On an automatic screwdriver, a bit 6 mm in diameter turns at 1,000 rpm and slides 60 mm in and out of a nose. Your part guides the bit above the nose and hangs the nose from its bracket.

Heights are from the nose's top face. The nose has a 9.5 mm bore, reamed 7 mm deep. Its drill goes 1 mm deeper, and the drill's cone narrows to a 6.5 mm passage that starts 8.9 mm down. The bracket lies on that face, 10 mm thick, with a reamed 12 mm bore and an M4 set screw from one side at mid-height. The nose must always return to the same angle, and come off downward for cleaning when that screw is loosened.

With the bit fed, the driver's chuck comes down to 45 mm. A jammed screw can push the nose down with 86 N. Expect metal dust and no regular oiling. 500 a year.

The bit rubs here all day without oil, so the sleeve is 42CrMo4, turned from bar, hardened to 50 HRC and nickel plated. The bore is 6.5 mm like the passage below: 0.25 mm of air round the bit. Between the two the drill leaves a wider groove, 1.9 mm long; the cone at its foot leads the bit on into the passage.

A spigot 7 mm long is ground to 9.53 mm and pressed into the nose, so sleeve and nose stay one unit. Above it the body is ground to 11.96 mm and slides in the bracket's bore.

One set screw must both hold and orient. I mill a flat 5.4 mm from the axis, about 0.6 mm deep, centred 5 mm up where the screw comes in. It is only 5 mm high, so it ends in a step above and below. The screw's face on the flat sets the angle. If the screw eases a little, the upper step catches on it, and the nose doesn't simply drop. The body is 26 mm long, for a longer guide than the bracket alone gives, and ends 19 mm short of the chuck.

CAD program (CadQuery, mm):

```python
"""Guide sleeve."""

import cadquery as cq

SLIP = 0.04
PRESS = 0.03
LEAD = 0.4  # lead-in chamfer
NOSE_BRACKET_T = 10
NOSE_BORE = 6.5
SLEEVE_D, SLEEVE_L, SLEEVE_SPIGOT = 12, 26, (9.5, 7)
SLEEVE_FLAT = (5.4, 5)  # for the set screw, which keys the nose and keeps it from dropping: from the axis, width

spigot = (SLEEVE_SPIGOT[0] + PRESS) / 2
r = (SLEEVE_D - SLIP) / 2

sleeve = (
    cq.Workplane("XZ")
    .polyline([
        (NOSE_BORE / 2, -SLEEVE_SPIGOT[1]),
        (spigot - LEAD, -SLEEVE_SPIGOT[1]),
        (spigot, -SLEEVE_SPIGOT[1] + LEAD),
        (spigot, 0),
        (r, 0),
        (r, SLEEVE_L - 0.6),
        (r - 0.6, SLEEVE_L),
        (NOSE_BORE / 2, SLEEVE_L),
    ])
    .close()
    .revolve(360, (0, 0), (0, 1))
)

flat = (
    cq.Workplane("XY", origin=(0, SLEEVE_FLAT[0], NOSE_BRACKET_T / 2))
    .box(2 * SLEEVE_D, SLEEVE_D - SLEEVE_FLAT[0], SLEEVE_FLAT[1], centered=(True, False, True))
)

result = sleeve.cut(flat)
```
